One shaft carries rotor, brake and encoder of an 8 kW servo motor and drives the machine, with 84 Nm peak, 60 Nm from the brake, 1200 N radial at the middle of its front end and 300 N axially inward at 3000 rpm. From the shoulder behind that end, which is 32 k6 × 58 mm with a 10 × 8 × 50 key and an M12 centre thread, follow rearward: a seal for a 45 mm shaft from 3 to 10 mm, a bearing of 45 mm bore from 12.5 to 31.5, a rotor core of 50 mm bore from 45.5 to 150.5 with 4 mm end plates, a brake hub of 35 mm bore from 189.4 to 235.9 with a 10 × 8 × 32 key, a 0.1 mm shim, and a bearing of 30 mm bore from 236 to 252 that fixes the shaft both ways. An encoder with a 12 mm blind bore takes the end at 268 mm by a central M4 screw; yearly need 4,000.

Rotor core, brake, rear bearing and encoder go on from the rear, so the diameters fall that way: 50, 44, 35, 30 and 12 mm. C45 bar is turned in two set-ups; the keyways are milled, the seal track is induction hardened and the seats are ground, with undercuts at their shoulders.

- **Strength:** the 27 mm core under the front keyway sees 16 × 84,000 / (π × 27³) = 22 MPa, far below what C45 bears.
- **Collar:** 56 mm across, from 31.5 to 41.5 mm. The front bearing stops on one side, the rotor's end plate on the other.
- **Seal track:** 44.9 mm, so the bearing slides over without scoring it.
- **Core seat:** 0.06 mm over size. At a friction of 0.1, 84 Nm needs only 2 MPa of grip.
- **Rear bearing:** it sits between the brake hub, which rests on the 44 mm neck, and a circlip in a groove at 252 mm.

CAD program (OpenSCAD, mm):

```openscad
// Shaft.

$fn = 96;

FRONT_BEARING = [45, 85, 19];  // 6209: bore, outside, width
FRONT_BEARING_AT = 12.5;
REAR_BEARING = [30, 62, 16];
REAR_BEARING_AT = 236;
BOSS_AT = 256;
STACK_L = 105;
STACK_AT = 45.5;
STACK_END = STACK_AT + STACK_L;
CORE_BORE = 50;
PLATE_T = 4;
END_D = 32;
END_L = 58;
CENTRE_THREAD = 12;
CENTRE_DEPTH = 28;
CENTRE_CONE_D = 18;
KEY_W = 10;
KEY_H = 8;
KEY_L = 50;
KEYWAY_W = KEY_W - 0.03;  // P9
KEYWAY_DEPTH = 5;
COLLAR_D = 56;
COLLAR_AT = FRONT_BEARING_AT + FRONT_BEARING[2];
TRACK_D = 44.9;  // h11 for the seal, so that the bearing passes over it freely
TRACK_END = 13;
CORE_SEAT_END = STACK_END + 6;
NECK_D = 44;
CLIP_AT = REAR_BEARING_AT + REAR_BEARING[2];
CLIP_GROOVE_D = 28.6;
CLIP_GROOVE_W = 1.6;
STUB_D = 12;
STUB_END = 268;
STUB_THREAD = 13;
RELIEF_L = 2.5;  // undercuts at shoulders, DIN 509 E
RELIEF_DEPTH = 0.3;
JOURNAL_OVER = 0.01;  // interference in the bearings, the brake's hub and the core
HUB_OVER = 0.02;
CORE_OVER = 0.06;
BRAKE_L = 46.5;
BRAKE_BORE = 35;
SHIM_T = 0.1;
BRAKE_AT = REAR_BEARING_AT - BRAKE_L;
ARMATURE_AT = BRAKE_AT - SHIM_T;
BRAKE_KEY_L = 32;
BRAKE_KEY_AT = 209;
eps = 0.01;

// diameter, start, end, chamfer (deep, long), ground
DRIVE_END = [
    [END_D + JOURNAL_OVER, -END_L, 0, [1, 1], true],
    [TRACK_D, 0, TRACK_END, [0.7, 2], true],
    [FRONT_BEARING[0] + JOURNAL_OVER, TRACK_END, COLLAR_AT,
        [(FRONT_BEARING[0] + JOURNAL_OVER - TRACK_D) / 2 + RELIEF_DEPTH, 1], true],
    [COLLAR_D, COLLAR_AT, COLLAR_AT + 3, [0.5, 0.5], false]
];
REAR_END = [
    [STUB_D - 0.01, STUB_END, BOSS_AT, [0.5, 0.5], true],
    [REAR_BEARING[0] + JOURNAL_OVER, BOSS_AT, REAR_BEARING_AT - 1, [0.8, 0.8], true],
    [BRAKE_BORE + HUB_OVER, REAR_BEARING_AT - 1, ARMATURE_AT, [0.8, 0.8], true],
    [NECK_D, ARMATURE_AT, CORE_SEAT_END, [0.5, 0.5], false],
    [CORE_BORE + CORE_OVER, CORE_SEAT_END, STACK_AT - PLATE_T, [1, 1], true],
    [COLLAR_D, STACK_AT - PLATE_T, COLLAR_AT + 2, [0.5, 0.5], false]
];
KEYWAYS = [[END_D, -END_L / 2, KEY_L], [BRAKE_BORE, BRAKE_KEY_AT, BRAKE_KEY_L]];  // diameter, middle, length
CENTRE_HOLE = [[CENTRE_CONE_D / 2, 0], [6.5, 4.4], [6.5, 8], [CENTRE_THREAD / 2, 8.2]];  // radius, depth
STUB_HOLE = [[3.3, 0], [2, (3.3 - 2) / tan(30)]];

// The radius at which a step ends.
function end_radius(step) = step[0] / 2 - (step[4] ? RELIEF_DEPTH : 0);

// The contour over a row of diameters: each starts with a chamfer, and a ground one ends in an undercut.
function stepped(steps) = [
    for (i = [0 : len(steps) - 1])
        let (
            r = steps[i][0] / 2,
            start = steps[i][1],
            end = steps[i][2],
            deep = steps[i][3][0],
            long = steps[i][3][1],
            way = end > start ? 1 : -1,
            last = i == 0 ? 0 : end_radius(steps[i - 1])
        )
        each concat(
            r - deep > last + 0.01 ? [[r - deep, start]] : [],
            [[r, start + way * long]],
            steps[i][4]
                ? [[r, end - way * RELIEF_L],
                   [r - RELIEF_DEPTH, end - way * (RELIEF_L - 4 * RELIEF_DEPTH)],
                   [r - RELIEF_DEPTH, end]]
                : [[r, end]]
        )
];

// A drilled hole toward +z, with its thread drawn at the major diameter;
// the mouth is a row of (radius, depth) that ends on the thread.
module blind_hole(mouth, drill, depth, thread, thread_depth, angle = 140) {
    rotate_extrude()
        polygon(concat(
            [[0, -eps], [mouth[0][0], -eps]],
            mouth,
            [[thread / 2, thread_depth],
             [drill / 2, thread_depth],
             [drill / 2, depth],
             [0, depth + drill / 2 / tan(angle / 2)]]
        ));
}

module slot(length, width) {
    hull()
        for (side = [-1, 1])
            translate([0, side * (length - width) / 2])
                circle(d = width);
}

module turned() {
    drive = stepped(DRIVE_END);
    rear = stepped(REAR_END);
    rotate_extrude()
        polygon(concat(
            [[0, -END_L]],
            [for (i = [0 : len(drive) - 2]) drive[i]],
            [for (i = [len(rear) - 2 : -1 : 0]) rear[i]],
            [[0, STUB_END]]
        ));
}

module clip_groove() {
    translate([0, 0, CLIP_AT])
        rotate_extrude()
            translate([CLIP_GROOVE_D / 2, 0])
                square([NECK_D - CLIP_GROOVE_D / 2, CLIP_GROOVE_W]);
}

difference() {
    turned();
    clip_groove();
    translate([0, 0, -END_L])
        blind_hole(CENTRE_HOLE, 10.2, CENTRE_DEPTH + 7, CENTRE_THREAD, CENTRE_DEPTH);
    translate([0, 0, STUB_END])
        rotate([180, 0, 0])
            blind_hole(STUB_HOLE, 3.3, STUB_THREAD + 3, 4, STUB_THREAD);
    for (k = KEYWAYS)
        translate([k[0] / 2 - KEYWAY_DEPTH, 0, k[1]])
            rotate([90, 0, 90])
                linear_extrude(KEY_H)
                    slot(k[2], KEYWAY_W);
}
```
